Hardened 2 mm gear pins stand in a servo's moulded plastic case. This part sits between pin and plastic.

- Pocket: 3.56 mm across and 1.55 mm deep, with a 0.3 mm lead-in, in glass-filled PBT. The part must stay in it without glue.
- Pin: 2.00 mm, with a 0.2 mm chamfer. It reaches 1.4 mm or more into the part. In two of the three places it enters blind as the cover closes.
- A turning gear's end face bears on the part, and mustn't touch the plastic round it. In its nominal place the gear's end lies 0.25 mm or more from the pocket's rim.
- Side load from the pin: 170 N at stall.
- Greased, -10 to 55 °C.

Three go into each servo, so 300,000 a year.

In a hole with the same lead-in, the pin alone would bear over 1.4 - 0.3 - 0.2 = 0.9 mm, and press on the plastic with 170 / (2 x 0.9) = 94 MPa. A bush 3.6 mm across, seated 1.55 mm deep, bears over 1.55 - 0.3 - 0.15 = 1.1 mm, between the pocket's lead-in and its own chamfer. That brings the pressure down to 170 / (3.6 x 1.1) = 43 MPa.

Free-cutting brass C360 is turned from bar, which suits 300,000 small round parts a year, and it makes a good face for a greased gear to run on. The outside is knurled and 0.04 mm over the pocket, so it holds by its press alone.

At 1.7 mm long it stands 0.15 mm out of the pocket. The gear's end therefore meets brass, with a nominal play of 0.1 mm or more.

The bore is reamed to 2.01 mm, close enough to keep the gear centres true while the pin still slides in. A 0.25 mm lead-in catches the pin when the cover comes down unseen. Both ends have the same chamfers, inside and out, so the bush can't be fitted the wrong way round.

The part in FreeCAD (millimetres):

```python
"""Pin bush. Its outside is knurled, and drawn smooth."""

import FreeCAD as App
import Part
from FreeCAD import Vector

BUSH_D = 3.6
BUSH_L = 1.7
BUSH_BORE = 2.01
BUSH_CHAMFER = 0.15
BUSH_LEAD_IN = 0.25


def rim(part, diameter, z):
    """The circular edge of that diameter at that height."""
    circles = [e for e in part.Edges if isinstance(e.Curve, Part.Circle)]
    return [e for e in circles if abs(e.Curve.Radius - diameter / 2) < 0.002 and (e.Curve.Center - Vector(0, 0, z)).Length < 0.002]


bush = Part.makeCylinder(BUSH_D / 2, BUSH_L)
bush = bush.makeChamfer(BUSH_CHAMFER, rim(bush, BUSH_D, 0) + rim(bush, BUSH_D, BUSH_L))
bush = bush.cut(Part.makeCylinder(BUSH_BORE / 2, BUSH_L + 2, Vector(0, 0, -1)))
bush = bush.makeChamfer(BUSH_LEAD_IN, rim(bush, BUSH_BORE, 0) + rim(bush, BUSH_BORE, BUSH_L))

result = bush
Part.show(result)
```
